Needed: the male connector on top of a prosthetic foot, held in an aluminium sleeve's cap. Heights are from the cap's inner ceiling.

- Above: the standard adapter, whose four set screws press on flanks undercut 15°. The square is 16.3 mm across at +14.7 mm, and the cap's spherical dome begins at +5.2 mm. The screws pull the connector upward.
- Cap: 23 mm bore through to the dome, with a chamfer at the ceiling, 23.6 mm wide and 0.5 mm high. Below the ceiling is a square recess, 26 mm across and 3 mm deep, with 7.2 mm corner radii and a 0.5 mm root radius.
- Below: a spring's flat top bears at −3.6 mm. Its bore is 14 mm, and two dogs, 7.98 mm wide and 2.3 mm high, stand in line on it, 24 mm across, with 0.5 mm root radii.
- In the connector's top: a domed snap-in plug, 9 mm in diameter and 4 mm deep, with a 9.6 mm barb near its foot.
- Loads: 1,230 N down, 148 N m bending, 50 N m twist either way, at most 0.2° of lash to the spring.
- Sweat; 1,500 a year.

The adapter's screws pull upward, so the connector goes in from inside the cap and a flange takes the pull against the ceiling. No screw or bond has to hold it.

The flange is square, 25.9 mm across, so it also carries the twist into the recess. A 0.45 mm chamfer on its upper edge clears the recess's round root. Above it, a 23.02 mm seat is a light press in the bore and ends 0.5 mm below the dome's rim, so the adapter seats on the dome.

The flanks run in to the dome at 15° and end in 2.6 mm root radii, since that neck is the thinnest section. Underneath, an 8 mm slot takes the dogs with 0.02 mm of play, and a 13.8 mm nose centres the spring. A 7 mm bore runs through. Its mouth, 9 mm wide and 4 mm deep, takes the plug, whose barb snaps into a 9.8 mm groove.

Set screws bite on the flanks, so it is stainless 420, hardened. It is turned from bar, which also holds it while flange and flanks are milled. Hardening can shift sizes by a few hundredths, so the seat and the slot are ground to size afterwards. The wheel may leave a radius of up to 0.2 mm between seat and flange, which the bore's chamfer clears.

CAD program (CadQuery, mm):

```python
"""Pyramid. Goes into the sleeve from inside, so that the adapter's screws pull its flange against the cap.

z points up along the sleeve's axis, and the cap's inner ceiling is at z = 104. The coil is the spring below.
"""

from math import radians, sqrt, tan
import cadquery as cq

LEAD_IN = 0.4  # chamfer at the nose's lower end
COIL_BORE = 14
COIL_TOP = 100.9
KEY_W = 8
KEY_H = 2.3
KEY_ROOT_R = 0.5
COIL_PRELOAD = 0.5  # the free coil is so much longer than its room, and presses on the flange with 100 N
FLANGE_Z, KEY_TOP = COIL_TOP - COIL_PRELOAD, COIL_TOP + KEY_H
DOME_R = 25
DOME_CENTRE = 87.2
DOME_RIM_D = 23.8
CEILING_Z = 104
CEILING_R = 0.5
FLANGE_AF, FLANGE_R, FLANGE_PLAY = 26, 7.2, 0.1  # the pyramid's square flange clocks the sleeve, and carries the twist of 50 N m
FLANGE_CHAMFER = CEILING_R - FLANGE_PLAY / 2  # clears the round root of its recess
PYRAMID_AF, PYRAMID_TOP, FLANK_ANGLE, FLANK_R, PYRAMID_D, CROWN_D, CROWN_H = 16.3, 118.7, 15, 2.6, 19.2, 15.4, 1.3
PYRAMID_SEAT_D = 23
PYRAMID_SINK = 0.5
PYRAMID_MOUTH = 9
PYRAMID_FLANGE_D = 30.6
PYRAMID_PRESS = 0.02
PYRAMID_BORE = 7
PYRAMID_MOUTH_DEPTH = 4
PLUG_GROOVE_D = 9.8
PLUG_GROOVE_W = 1.5
NOSE_D, NOSE_Z, KEY_FLOOR = COIL_BORE - 0.2, FLANGE_Z - 1.5, KEY_TOP + 0.1  # the nose centres the coil's top
KEY_MOUTH_W, KEY_MOUTH_Z = KEY_W + 2 * KEY_ROOT_R + 0.2, FLANGE_Z + KEY_ROOT_R + 0.1  # clears the dogs' roots
SLEEVE_TOP = DOME_CENTRE + sqrt(DOME_R**2 - (DOME_RIM_D / 2) ** 2)
SEAT_FIT, SEAT_TOP = PYRAMID_SEAT_D + PYRAMID_PRESS, SLEEVE_TOP - PYRAMID_SINK
PYRAMID_OUTSIDE = [(CROWN_D, PYRAMID_TOP), (PYRAMID_D, PYRAMID_TOP - CROWN_H), (PYRAMID_D, SEAT_TOP), (SEAT_FIT - 0.6, SEAT_TOP), (SEAT_FIT, SEAT_TOP - 0.3), (SEAT_FIT, CEILING_Z)]
PYRAMID_NOSE = [(NOSE_D - 2 * LEAD_IN, NOSE_Z), (NOSE_D, NOSE_Z + LEAD_IN), (NOSE_D, FLANGE_Z)]
FAR = 70


def turned(*outline):
    """A half section through points (diameter, z), to be revolved about the z axis."""
    return cq.Workplane("XZ").polyline([(d / 2, z) for d, z in outline]).close()


def flange_plan(play=0):
    """The square by which the pyramid turns the sleeve."""
    side = FLANGE_AF - play
    return cq.Sketch().rect(side, side).vertices().fillet(FLANGE_R + 3 * play).reset()


def flank_profile():
    """Two opposite flanks of the pyramid, undercut, with their root radii."""
    root = PYRAMID_AF / 2 - (PYRAMID_TOP - SLEEVE_TOP) * tan(radians(FLANK_ANGLE))
    half = [(PYRAMID_FLANGE_D, 0), (PYRAMID_FLANGE_D, SLEEVE_TOP), (root, SLEEVE_TOP), (PYRAMID_AF / 2, PYRAMID_TOP)]
    outline = [*half, *[(-x, z) for x, z in half[::-1]], half[0]]
    return cq.Sketch().polygon(outline).vertices("not (<X or >X or >Y)").fillet(FLANK_R).reset()


pyramid = (
    cq.Workplane("XY", origin=(0, 0, FLANGE_Z))
    .placeSketch(flange_plan(FLANGE_PLAY))
    .extrude(CEILING_Z - FLANGE_Z)
    .faces(">Z")
    .edges()
    .chamfer(FLANGE_CHAMFER)
)
pyramid = pyramid.union(
    turned((0, PYRAMID_TOP), *PYRAMID_OUTSIDE, *PYRAMID_NOSE[::-1], (0, NOSE_Z)).revolve(360, (0, 0, 0), (0, 1, 0))
)
for plane in ("XZ", "YZ"):
    flanks = cq.Workplane(plane).workplane(offset=-FAR).placeSketch(flank_profile()).extrude(2 * FAR)
    pyramid = pyramid.intersect(flanks)

# Slot for the coil's dogs, bore, and the plug's seat
for width, top in ((KEY_W, KEY_FLOOR), (KEY_MOUTH_W, KEY_MOUTH_Z)):
    slot = cq.Workplane("XY", origin=(0, 0, top - FAR)).box(FAR, width, FAR, centered=(True, True, False))
    pyramid = pyramid.cut(slot)
pyramid = (
    pyramid.faces(">Z")
    .workplane(origin=(0, 0, PYRAMID_TOP))
    .cboreHole(PYRAMID_BORE, PYRAMID_MOUTH, PYRAMID_MOUTH_DEPTH)
)
plug_groove = (
    cq.Workplane("XY", origin=(0, 0, PYRAMID_TOP - PYRAMID_MOUTH_DEPTH))
    .circle(PLUG_GROOVE_D / 2)
    .extrude(PLUG_GROOVE_W)
)
pyramid = pyramid.cut(plug_groove)

result = pyramid
```
